Hydraulic cylinders push on a robot's arm through a fork: two lugs with a pin between them. This part carries such a fork inside the arm's first section, and passes its force into the section's sides. There are two forks in the section, so 20 parts a year.

- Sides: 4 mm S355, inner faces 152 mm apart.
- Lugs: 12 mm S355, centred between the sides, inner faces 31 mm apart. They are cut to suit this part and welded to it.
- The pin's axis lies 45 mm from this part's axis, parallel to it.
- Force: up to 35 kN when the relief valves open. As the arm moves, it swings from along the lugs to square across them.
- The welder reaches all round both ends before the arm's back goes on.

When the force stands square to the lugs, it bends this part and twists it at once. A round tube takes both, and can be welded all round.

I choose a standard 42.4 x 4 mm tube of S355, sawn to 152 mm. Each lug brings 17.5 kN, 54.5 mm from the nearer side. The 4 mm sides are too thin to keep the ends from tilting, so I count on no help from them: that bends the tube with 954 N m, or 225 MPa. The twist is 35 kN x 45 mm, half to each side: 787 N m, or 93 MPa in shear. Together they come to about 277 MPa, against a yield of 355: a factor of 1.28.

The wall is what the load decides. With 2.6 mm the stress would be about 385 MPa, past yield, in a welded joint that sees every lift. The tube has no holes: the lugs are hollowed to its outside and sit where the jig puts them. The welds close both its ends, and without a vent the heated air would blow through the last of them. So I ask the designer of the boom's left side for a 3 mm hole through it on the axis of each of the two tubes, where it costs the tube no strength. The holes are sealed once the welds are cold, before painting.

The model, in CadQuery:

```python
"""Boom tube."""

import cadquery as cq

BOOM_WIDTH = 160
PLATE_T = 4
BEAM_D = 42.4
BEAM_WALL = 4  # EN 10219 tube; bears about 277 MPa when the relief valves open

beam = (
    cq.Workplane("XY")
    .circle(BEAM_D / 2)
    .circle(BEAM_D / 2 - BEAM_WALL)
    .extrude(BOOM_WIDTH / 2 - PLATE_T, both=True)
)

result = beam
```
